This arm carries the right driven wheel of an indoor robot and swings 4.6 degrees up and down. Datum: floor level under the axle line, at the robot's middle; sizes in mm outboard, ahead and up.

- Pivot pin: 126 ahead, 46 up, end faces at 112 and 184 outboard, M6 in each.
- Axle clamp: sole 36 x 56, centred 157 outboard, 46 up; four M6 bolts at ±11 by ±19, two 4 mm dowels at ±19 fore and aft.
- Spring, 30 across, round a fixed 12 post: 148 outboard, 55 ahead, foot 46 up, 205 N.
- Cross strip: M6 at 108 outboard, 63 and 91 ahead, 62 up.
- On the axle line: motor lead 75 up, through a grommet for a 22 hole; M6 cable adjuster 132 up.
- Brake, 72 across, round the axle from 180 outboard.

The wheel, 228 outboard, pushes up with 300 N at worst. We need 150 a year.

The wheel stands well outside its clamp, so the arm must resist twisting as well as lifting. I make it a channel in 4 mm S355, laser-cut with two bends and powder coated. Beside the inner bend the floor takes 300 N x 112 mm over the 81 mm behind the outer flange: 156 MPa. The yield of 355 leaves room for the peak at the bend's relief, which ends round.

Both flanges run forward into lugs that clamp the pivot pin. The outer one stops 39 mm ahead of the axle, 3 mm short of the brake, and the floor ends at 178 mm, 2 mm inside it. The inner flange runs the full length and rises to 144 mm in a narrow horn for the cable adjuster. The post passes a 17 x 13 slot, long fore and aft, so the arm can swing round it. Clinch nuts go into the clamp and strip holes.

CAD program (build123d, mm):

```python
"""Right swing arm."""

from build123d import *

CLEAR = {3: 3.4, 4: 4.5, 5: 5.5, 6: 6.6, 8: 9}  # clearance holes
CLINCH = {3: (4.2, 6.3, 1.5), 4: (5.4, 7.9, 2), 5: (6.4, 8.7, 2), 6: (8.7, 11, 4)}  # hole, body, height
PLATE_T = 3
WHEEL_D = 150
AXLE_Z = WHEEL_D / 2
FLANGE_X = 108
CLAMP_X = 157
CLAMP, CLAMP_GAP = (36, 56, 28), 2  # each half bears on one of the axle's flats, and the gap between them stays open
CLAMP_SCREWS, CLAMP_DOWELS = [(x, y) for x in (-11, 11) for y in (-19, 19)], [(0, y) for y in (-19, 19)]
DOWEL_HOLE = 4.1
LEVER_L = 57
PIVOT_Y = -126
PIVOT_Z = 46
SWING_T = 4
SWING_Z, SWING_FRONT, SWING_BACK, SWING_BROW, LUG_R, LUG_END = AXLE_Z - CLAMP_GAP / 2 - CLAMP[2] - SWING_T, -90, 42, 72, 9, -39
HORN_W = 24  # the inner flange rises to the release cable's adjuster
PIVOT_L = 72
PIVOT_X = FLANGE_X + SWING_T + PIVOT_L / 2
BEAM_Y, BEAM_W, BEAM_SCREWS = -77, 50, [(y, 62) for y in (-14, 14)]  # 10 N for each mm that one wheel stands above the other
GUIDE_Y = -55
GUIDE_SLOT = (17, 13)
CABLE_HOLE_D = 22
HANGING = (Align.CENTER, Align.CENTER, Align.MAX)


def holes(plane, points, d, depth):
    """Holes in the piece in hand, from a plane against its normal."""
    with Locations(*[plane.location * Pos(*p) for p in points]):
        Cylinder(d / 2, depth, align=HANGING, mode=Mode.SUBTRACT)


def sketch_holes(points, d):
    with Locations(*points):
        Circle(d / 2, mode=Mode.SUBTRACT)


def folded(plane, points, t, width):
    """A bent strip along its middle line, inner radius t, as wide to both sides of the plane."""
    with BuildPart() as strip:
        with BuildSketch(plane):
            with BuildLine():
                FilletPolyline(*points, radius=1.5 * t)
            trace(line_width=t)
        extrude(amount=width / 2, both=True, dir=plane.z_dir)
    return strip.part


GUIDES = [(side * PIVOT_X, GUIDE_Y) for side in (1, -1)]
BEAM_HOLES = [(BEAM_Y + y, z) for y, z in BEAM_SCREWS]


def make_left_swing_arm():
    """A channel: the twist beam and the release cable on its inner flange, the axle's clamp on its floor, and a lug on each flange for the pivot."""
    t, floor, bend = SWING_T, SWING_Z + SWING_T / 2, SWING_Z + 2 * SWING_T
    inner, outer, top = FLANGE_X + t / 2, PIVOT_X + (PIVOT_L + t) / 2, AXLE_Z + LEVER_L + HORN_W / 2
    flanges = ((inner, SWING_BACK, [(SWING_BACK, SWING_BROW), (HORN_W / 2, top), (-HORN_W / 2, top), (-SWING_BACK, SWING_BROW)]), (outer, LUG_END, [(LUG_END, SWING_BROW)]))
    lug = [(BEAM_Y - BEAM_W / 2, SWING_BROW), (PIVOT_Y - LUG_R, PIVOT_Z + LUG_R), (PIVOT_Y - LUG_R, PIVOT_Z - LUG_R), (PIVOT_Y + LUG_R, PIVOT_Z - LUG_R), (SWING_FRONT - 1.5 * t, bend)]
    with BuildPart() as arm:
        for x, end, crest in flanges:
            add(folded(Plane.XZ.offset(-(SWING_FRONT + end) / 2), [(x, bend + 1), (x, floor), (PIVOT_X, floor)], t, end - SWING_FRONT))
            with BuildSketch(Plane.YZ.offset(x)) as flange:
                Polygon((end, bend), *crest, *lug, align=None)
                fillet(flange.vertices().filter_by(lambda v: v.Y > bend or v.X < SWING_FRONT), 6)
                sketch_holes([(PIVOT_Y, PIVOT_Z)], CLEAR[6])
            extrude(amount=t / 2, both=True)
        with BuildSketch(Plane.XY.offset(SWING_Z)):
            edge, relief = CLAMP_X + CLAMP[0] / 2 + PLATE_T, 1.5 * t  # the floor ends short of the brake
            Polygon((PIVOT_X, LUG_END), (edge, LUG_END), (edge, SWING_BACK), (PIVOT_X, SWING_BACK), align=None)
            sketch_holes([(edge, LUG_END + relief / 2)], relief)  # the bend's relief ends round
        extrude(amount=t)
        with BuildSketch(Plane.XY.offset(SWING_Z)):
            with Locations(GUIDES[0]):
                SlotOverall(*GUIDE_SLOT, rotation=90)
        extrude(amount=t, mode=Mode.SUBTRACT)
        holes(Plane.XY.offset(SWING_Z + t), [(CLAMP_X + x, y) for x, y in CLAMP_SCREWS], CLINCH[6][0], t)
        holes(Plane.XY.offset(SWING_Z + t), [(CLAMP_X + x, y) for x, y in CLAMP_DOWELS], DOWEL_HOLE, t)
        holes(Plane.YZ.offset(FLANGE_X + t), BEAM_HOLES, CLINCH[6][0], t)
        holes(Plane.YZ.offset(FLANGE_X + t), [(0, AXLE_Z)], CABLE_HOLE_D, t)
        holes(Plane.YZ.offset(FLANGE_X + t), [(0, AXLE_Z + LEVER_L)], CLEAR[6], t)
    return arm.part


with BuildPart() as arm:
    add(mirror(make_left_swing_arm(), Plane.YZ, mode=Mode.PRIVATE))

result = arm.part
```
